One part holds motor and electronics and shuts the scroll. z = 0 is the electronics cover's joint, z toward the wheel, y up; mm.

- Scroll: face z = 3, opening 162, M4 nuts on 175 circle, 75° + 90° steps.
- 608 bearings: z = 7-14 and 52-59, each thrust toward the other by 25 N.
- Rotor: mouth z = 18.3, bore 74, flared R4; hub Ø21 from z = 60.
- Stator: bore 26, z = 25-61, 0.56 N m; lead grommets for 6.5 holes in 3 wall at (-22.5, -8), (3, 22).
- Board: underside z = -3, M3 on 104 circle at 66, 122, 186, 298°. Module 29 × 12 at (-26, 21), face z = 0.3, 6 W, pad 1.5.
- Cover: bore 120, M4 on 143 circle at 45, 135, 225, 305°; O-ring 122 × 2.
- Earth screw M4: (52, 0), seat z = -6.

IP54; 20,000 yearly.

So many seats on one axis, plus heat to shed, suit an A380 die casting. The core's seat, the bearing bore and two circlip grooves are turned in one chucking and so run true.

The tube is 25.95 mm outside and 22 mm inside: 2 mm of wall, 1.5 mm at the grooves. The core stops on a shoulder at z = 25. The circlips stand between the bearings and take their thrust. The bore runs on to z = 64, round the hub, as a gap seal.

A collar reaches 3.2 mm into the rotor's mouth with 1.3 mm of gap, a labyrinth against dust. A 170 mm flange laps the scroll's opening, and a pilot ring centres the part there with 0.25 mm of play.

The O-ring's groove is 1.5 mm deep, which squeezes the cord by about a quarter. A boss meets the module's pad; at about 1.7 K/W, 6 W costs 10 K.

The part in FreeCAD (millimetres):

```python
"""Stator carrier. Die casting. Its flange shuts the opening that the wheel comes in by, and a pilot ring centres it there.

Toward the rotor: the bearing tube, and a labyrinth collar inside the cup's mouth. Toward the board: seal groove, bosses and heat pad."""

import FreeCAD as App
import Part
from FreeCAD import Vector
from math import asin, atan2, cos, degrees, hypot, radians, sin, tan

SCROLL_W = 104
GUARD_PCD = 175
GUARD_ANGLE = 75
WHEEL_DOOR_D = 162
MOTOR_SCREWS = 4
CHAMFER = 0.5
BEARING_D = 22
BEARING_W = 7
FRONT_BEARING_AT, REAR_BEARING_AT = -3, -48
CIRCLIP_T, CIRCLIP_GROOVE_D, CIRCLIP_GROOVE_W = 1, 23, 1.1
CIRCLIPS_AT = (REAR_BEARING_AT + BEARING_W, FRONT_BEARING_AT - CIRCLIP_T)
CIRCLIP_GROOVES_AT = (CIRCLIPS_AT[0] + CIRCLIP_T - CIRCLIP_GROOVE_W, CIRCLIPS_AT[1])
CORE_AT = -30
CORE_BORE = 26
CUTOUT_C = (0, 22)
MOUNT_D, MOUNT_T = 170, 3  # the flange that laps the motor plate all round
PILOT_PLAY, PILOT_T, PILOT_H, COLLAR_D, COLLAR_T, COLLAR_H = 0.25, 2, 4, 73, 3.6, 14.5
CASE_D, ROOM_D, DRAFT = 135, 120, 3
CARRIER_H, FLOOR_T, TUBE_H, TUBE_FOOT_D, TUBE_PLAY = 7, 3, 64, 29, 0.05
CARRIER_GATE = (13, 16, 2.8)
EAR_W = 11
EAR_CORNER = 2
M4 = 4
M4_CLEAR = 4.5
COVER_PCD, COVER_ANGLES = 143, (45, 135, 225, 305)  # one ear stands out of step, so that the cover fits one way only
SEAL_BORE = 124
GROOVE_W = 2.8
GROOVE_DEEP = 1.5
BOARD_LIFT = 3
BOARD_PCD = 104
BOARD_ANGLES = (66, 122, 186, 298)
BOSS_D = 7
M3 = 3
TAPPED = {M3: (2.5, 5.5, 7), M4: (3.3, 8, 10)}  # tap drill, depth of thread, depth of hole
EARTH = (52, 0)
EARTH_BOSS_D = 9
EARTH_LIFT = 6
MODULE_C, MODULE_L, MODULE_W, MODULE_H, PAD_T, PAD_LAP = (-26, 21), 29, 12, 3.3, 1.5, 1
PLATE_AT = -SCROLL_W / 2
JOINT_AT = PLATE_AT - MOUNT_T
FLOOR_Z = CARRIER_H - FLOOR_T
PHASE_LEADS = (-22.5, -8)
CUTOUT_LEADS = (3, CUTOUT_C[1])
GROMMET_HOLE = 6.5


def polar(r, angle, centre=(0, 0)):
    return centre[0] + r * cos(radians(angle)), centre[1] + r * sin(radians(angle))


MOUNT_ANGLES = [GUARD_ANGLE + k * 360 / MOTOR_SCREWS for k in range(MOTOR_SCREWS)]
NUT_HOLES = [polar(GUARD_PCD / 2, a) for a in MOUNT_ANGLES]
COVER_HOLES = [polar(COVER_PCD / 2, a) for a in COVER_ANGLES]
BOARD_HOLES = [polar(BOARD_PCD / 2, a) for a in BOARD_ANGLES]
LEADS = [PHASE_LEADS, CUTOUT_LEADS]


def outline(arcs, z):
    """A closed wire at height z: arcs of (centre, radius, start, end), with lines across the gaps."""
    curves = [
        Part.Arc(*[Vector(*polar(r, a, centre), z) for a in (start, (start + end) / 2, end)])
        for centre, r, start, end in arcs
    ]
    edges = []
    for curve, following in zip(curves, curves[1:] + curves[:1]):
        edges.append(curve.toShape())
        if (following.StartPoint - curve.EndPoint).Length > 0.001:
            edges.append(Part.LineSegment(curve.EndPoint, following.StartPoint).toShape())
    return Part.Wire(edges)


def eared(diameter, pcd, angles, z):
    """A round flange with a screw ear at each angle, as its draft leaves it at height z."""
    inset = z * tan(radians(DRAFT))
    r, root, corner = diameter / 2 - inset, 2 + inset, EAR_CORNER - inset
    lean = degrees(asin((EAR_W / 2 - inset + root) / (r + root)))
    along, across = (pcd + EAR_W) / 2 - EAR_CORNER, EAR_W / 2 - EAR_CORNER
    corner_r, corner_lean = hypot(along, across), degrees(atan2(across, along))
    arcs = []
    for angle, following in zip(angles, [*angles[1:], angles[0] + 360]):
        arcs += [
            (polar(r + root, angle - lean), root, angle - lean + 180, angle + 90),
            (polar(corner_r, angle - corner_lean), corner, angle - 90, angle),
            (polar(corner_r, angle + corner_lean), corner, angle, angle + 90),
            (polar(r + root, angle + lean), root, angle - 90, angle + lean - 180),
            ((0, 0), r, angle + lean, following - lean),
        ]
    return outline(arcs, z)


def rounded(length, width, corner, centre, inset, z):
    """A rounded rectangle, drawn in by inset."""
    x, y = length / 2 - corner, width / 2 - corner
    return outline([
        ((centre[0] + i * x, centre[1] + j * y), corner - inset, start, start + 90)
        for i, j, start in ((1, 1, 0), (-1, 1, 90), (-1, -1, 180), (1, -1, 270))
    ], z)


def ring(r, z, wall, high, draft):
    """A ring of outer radius r that stands on z and narrows upward on both sides."""
    inset = high * tan(radians(draft))
    profile = Part.makePolygon([
        Vector(r - wall, 0, z),
        Vector(r, 0, z),
        Vector(r - inset, 0, z + high),
        Vector(r - wall + inset, 0, z + high),
        Vector(r - wall, 0, z),
    ])
    return Part.Face(profile).revolve(Vector(0, 0, 0), Vector(0, 0, 1), 360)


machined = True

slope, shoulder = tan(radians(DRAFT)), CORE_AT - JOINT_AT
flange = Part.makeLoft([eared(MOUNT_D, GUARD_PCD, MOUNT_ANGLES, z) for z in (0, MOUNT_T)], True, True)
case = Part.makeLoft([eared(CASE_D, COVER_PCD, COVER_ANGLES, z) for z in (0, CARRIER_H)], True, True)
pilot = ring(WHEEL_DOOR_D / 2 - PILOT_PLAY, MOUNT_T, PILOT_T, PILOT_H, DRAFT)
collar = ring(COLLAR_D / 2, CARRIER_H, COLLAR_T, COLLAR_H, DRAFT)
carrier = flange.fuse(case).removeSplitter()
carrier = carrier.multiFuse([pilot, collar]).removeSplitter()
carrier = carrier.cut(Part.makeCone(ROOM_D / 2, ROOM_D / 2 - 2 * FLOOR_Z * slope, FLOOR_Z))

added = [Part.makeCone(TUBE_FOOT_D / 2 + (shoulder - CARRIER_H) * slope, TUBE_FOOT_D / 2, shoulder - CARRIER_H, Vector(0, 0, CARRIER_H))]
for places, d, lift in ((BOARD_HOLES, BOSS_D, BOARD_LIFT), ([EARTH], EARTH_BOSS_D, EARTH_LIFT)):
    for at in places:
        added.append(Part.makeCone(d / 2, d / 2 + (lift + FLOOR_Z) * slope, lift + FLOOR_Z, Vector(*at, -lift)))
pad_z = MODULE_H + PAD_T - BOARD_LIFT
pad_inset = (FLOOR_Z - pad_z) * tan(radians(2 * DRAFT))
added.append(Part.makeLoft([
    rounded(MODULE_L - PAD_LAP, MODULE_W - PAD_LAP, 2, MODULE_C, inset, z)
    for inset, z in ((pad_inset, pad_z), (0, FLOOR_Z))
], True, True))
carrier = carrier.multiFuse(added).removeSplitter()

for z, within in ((FLOOR_Z, CASE_D), (CARRIER_H, ROOM_D), (MOUNT_T, WHEEL_DOOR_D - PILOT_T)):
    carrier = carrier.makeFillet(0.8, [
        e for e in carrier.Edges
        if abs(e.CenterOfMass.z - z) < 0.01 and e.Vertexes[0].Point.Length < within / 2
    ])

groove_mouth = GROOVE_W + 4 * GROOVE_DEEP * slope
carrier = carrier.cut(ring((SEAL_BORE + GROOVE_W + groove_mouth) / 2, 0, groove_mouth, GROOVE_DEEP, 2 * DRAFT))
gate = Part.makeBox(*CARRIER_GATE, Vector((MOUNT_D - CARRIER_GATE[0]) / 2, -CARRIER_GATE[1] / 2, 0))
carrier = carrier.fuse(gate).removeSplitter()

if machined:
    tube = Part.makeCylinder((CORE_BORE - TUBE_PLAY) / 2, TUBE_H - shoulder, Vector(0, 0, shoulder))
    carrier = carrier.fuse(tube).removeSplitter()
    carrier = carrier.cut(Part.makeCylinder(BEARING_D / 2, TUBE_H, Vector(0, 0, FLOOR_Z)))
    sink = BEARING_D / 2 + CHAMFER
    carrier = carrier.cut(Part.makeCone(sink, 0, sink, Vector(0, 0, FLOOR_Z)))
    for z in CIRCLIP_GROOVES_AT:
        carrier = carrier.cut(Part.makeCylinder(CIRCLIP_GROOVE_D / 2, CIRCLIP_GROOVE_W, Vector(0, 0, z - JOINT_AT)))
    carrier = carrier.makeChamfer(CHAMFER, [e for e in carrier.Edges if e.CenterOfMass.z > TUBE_H - 0.01])
    for places, d in ((NUT_HOLES, M4_CLEAR), (COVER_HOLES, M4), (LEADS, GROMMET_HOLE)):
        for at in places:
            carrier = carrier.cut(Part.makeCylinder(d / 2, CARRIER_H + 2, Vector(*at, -1)))
    for places, d, lift in ((BOARD_HOLES, M3, BOARD_LIFT), ([EARTH], M4, EARTH_LIFT)):
        core, tapped, drilled = TAPPED[d]
        for at in places:
            carrier = carrier.cut(Part.makeCylinder(d / 2, tapped, Vector(*at, -lift)))
            carrier = carrier.cut(Part.makeCylinder(core / 2, drilled, Vector(*at, -lift)))

result = carrier
Part.show(result)
```
